Two identical ends close the oil reservoir that stands beside our EDM machine: 240 pieces a year. Datum: the floor under the middle of the reservoir's width; z up.

- **Trough:** bent sheet, 910 mm wide outside, from z 60 to 520. Its lower and upper corners have an outside radius of 5 mm. At the top, 25 mm rims turn inward from both sides. The end is welded over the trough's cut edges.
- **Deck:** a 3 mm plate with pump and filter lies on top at z 520. At the rear it stops 8 mm short of the end's outer face and must find support there. It is screwed to the side rims only.
- **Oil:** 400 litres at 840 kg/m³, over a floor of 905 x 1,335 mm. The joint must be tight.

The reservoir stands indoors and is pulled aside for service, so the top edge should not be sharp or limp.

Each end has to seal the trough, hold back the oil and carry the deck's edge. A flat sheet with one bent rim does this: S235, 2.5 mm thick, laser cut and bent.

- **Outline:** 910 x 460 mm with 5 mm corners, the same as the trough's outside. The weld can then follow one unbroken edge from outside.
- **Thickness:** 400 litres stand 331 mm deep. A strip held only at the floor would see 840 x 9.81 x 0.331³ / 6 = 50 N m per metre, or 48 MPa. The side seams and the rim lower this further.
- **Rim:** 25 mm turned inward at the top. The deck laps it by 17 mm at the rear, and it stiffens the free edge at the front, so one piece serves both ends.
- **Rim's ends:** they stop 0.5 mm short of the side rims. Notches 2.5 mm wide beside them let the rim bend without tearing the flat corners.

The part in build123d (millimetres):

```python
"""Reservoir end."""

import math
from build123d import *

ADD = Mode.ADD


def both(half, middle=0):
    return middle - half, middle + half


RES_T = 2.5
RES_W = 910
RES_SOLE = 60
RES_TOP = 520
RES_RIM = 25


def outline(points):
    """A face through corners (u, v) or (u, v, radius)."""
    if sum(a[0] * b[1] - b[0] * a[1] for a, b in zip(points, [*points[1:], points[0]])) < 0:
        points = points[::-1]
    with BuildSketch(mode=Mode.PRIVATE) as sketch:
        Polygon(*[p[:2] for p in points], align=None)
        for radius in sorted({p[2] for p in points if len(p) > 2 and p[2]}):
            corners = [p[:2] for p in points if p[2:] == (radius,)]
            fillet([v for v in sketch.vertices() if any(math.dist((v.X, v.Y), c) < 1e-4 for c in corners)], radius)
    return sketch.sketch


def mirrored(half):
    """A whole outline from its right half."""
    return [*half, *[(-p[0], *p[1:]) for p in reversed(half)]]


def prism(axis, points, start, end, mode=ADD):
    """An outline extruded along X (y, z), Y (x, z) or Z (x, y)."""
    low, high = sorted((start, end))
    plane = {"X": Plane.YZ.offset(low), "Y": Plane.XZ.offset(-high), "Z": Plane.XY.offset(low)}[axis]
    extrude(plane * outline(points), high - low, dir=plane.z_dir, mode=mode)


def folded(axis, path, t, start, end, radius=None):
    """Sheet of thickness t on the left of a path, bent at its corners; the inside radius is t unless given."""
    radius = radius or t
    ways = [(Vector(*b) - Vector(*a)).normalized() for a, b in zip(path, path[1:])]
    near, far = [], []
    for point, before, after in zip(path, [ways[0], *ways], [*ways, ways[-1]]):
        turn = before.cross(after).Z
        shift = Vector(-before.Y - after.Y, before.X + after.X) * (t / (1 + before.dot(after)))
        radii = (0, 0) if abs(turn) < 1e-9 else (radius + t, radius) if turn > 0 else (radius, radius + t)
        near.append((*point, radii[0]))
        far.append((point[0] + shift.X, point[1] + shift.Y, radii[1]))
    prism(axis, near + far[::-1], start, end)


half, rim = RES_W / 2, RES_W / 2 - RES_RIM - 0.5
with BuildPart() as end:
    prism("Y", mirrored([(half, RES_SOLE, 5), (half, RES_TOP, 5), (rim + RES_T, RES_TOP), (rim + RES_T, RES_TOP - 7)]), 0, RES_T)
    folded("X", [(RES_RIM, RES_TOP), (0, RES_TOP), (0, RES_TOP - 7)], RES_T, *both(rim))

result = end.part
```
